Limits a knee hinge's travel. The part is fixed to the back of a turning disc and runs against a fixed pin. One design must serve for both ends of travel.
- Datum: knee axis, disc's back face.
- Threads: a row of M4 at radius 33 mm, every 15°; the part uses two neighbours and is moved along to reset the limit.
- Pin: centre at radius 32 mm. It carries a steel collar, 14 mm across, 0.4 to 3 mm from the disc, and a soft buffer, 19 mm across, 3 to 8 mm from it.
- At the limit the collar must bear when the pin is 29° from the middle of the two screws; the buffer must touch first.
- A fixed arm passes 8 mm from the disc, and a hub of radius 21.5 mm lies inside.
- Load: 4.7 kN from the collar in a fault.
- Ten a year.

Because one piece has to stop both directions, it is symmetrical: an arc of 38° between radii 25 and 38 mm, with a hollow at each end that fits the collar. A flat end would meet the collar on a line. The hollow is about 8.5 mm wide, so 4.7 kN on 8.5 × 2.6 mm is some 210 MPa, which 7075-T6 takes. The larger buffer meets the hollow's corners about 6° earlier.

The thickness of 7.6 mm leaves 0.4 mm to the arm. Both cap screws sink 4 mm into the back for the same reason.

The push does not pass through the middle of the screws, so they share it unevenly; I estimate 3.6 kN of shear on the worse one, still to be tested. An M4 of class 12.9 shears at 6.4 kN; a stainless one would be marginal. The block is milled from bar in two set-ups.

The model, in build123d:

```python
"""Stop block. It lies on the disc's back, at z = 0, and stands out from it toward -z; the knee axis is the z axis. Either end has a hollow seat for the collar, so one piece serves for extension and for flexion."""

from build123d import *

STOP_R = 32
STOP_COLLAR = (14, 2.6)
BLOCK_R, BLOCK_ARC, BLOCK_T, BLOCK_REACH = (25, 38), 38, 7.6, 29  # the last: degrees from a block's middle to the pin, with the collar in its seat
BLOCK_SCREW_R = 33
BLOCK_HOLE = 4.1
BLOCK_SCREW_SEAT = (7.5, 4)
STOP_STEP = 15
BAR_LOBE_R = BLOCK_R[1]
UP = (Align.CENTER, Align.CENTER, Align.MIN)


def polar(radius, angle):
    return Vector(radius, 0).rotate(Axis.Z, angle)


def block_screws(angle=0):
    return [polar(BLOCK_SCREW_R, angle + side * STOP_STEP / 2) for side in (-1, 1)]


def wedge(first, last):
    """All that lies between two angles about the knee axis."""
    with BuildSketch() as fan:
        Polygon((0, 0), *[polar(2 * BAR_LOBE_R, first + (last - first) * k / 4) for k in range(5)], align=None)
    return fan.sketch


with BuildPart() as block:
    with BuildSketch():
        Circle(BLOCK_R[1])
        Circle(BLOCK_R[0], mode=Mode.SUBTRACT)
        add(wedge(-BLOCK_ARC / 2, BLOCK_ARC / 2), mode=Mode.INTERSECT)
        with Locations(*[polar(STOP_R, side * BLOCK_REACH) for side in (1, -1)]):
            Circle(STOP_COLLAR[0] / 2, mode=Mode.SUBTRACT)
        with Locations(*block_screws()):
            Circle(BLOCK_HOLE / 2, mode=Mode.SUBTRACT)
    extrude(amount=-BLOCK_T)
    with Locations(*[(at.X, at.Y, -BLOCK_T) for at in block_screws()]):
        Cylinder(BLOCK_SCREW_SEAT[0] / 2, BLOCK_SCREW_SEAT[1], align=UP, mode=Mode.SUBTRACT)

result = block.part
```
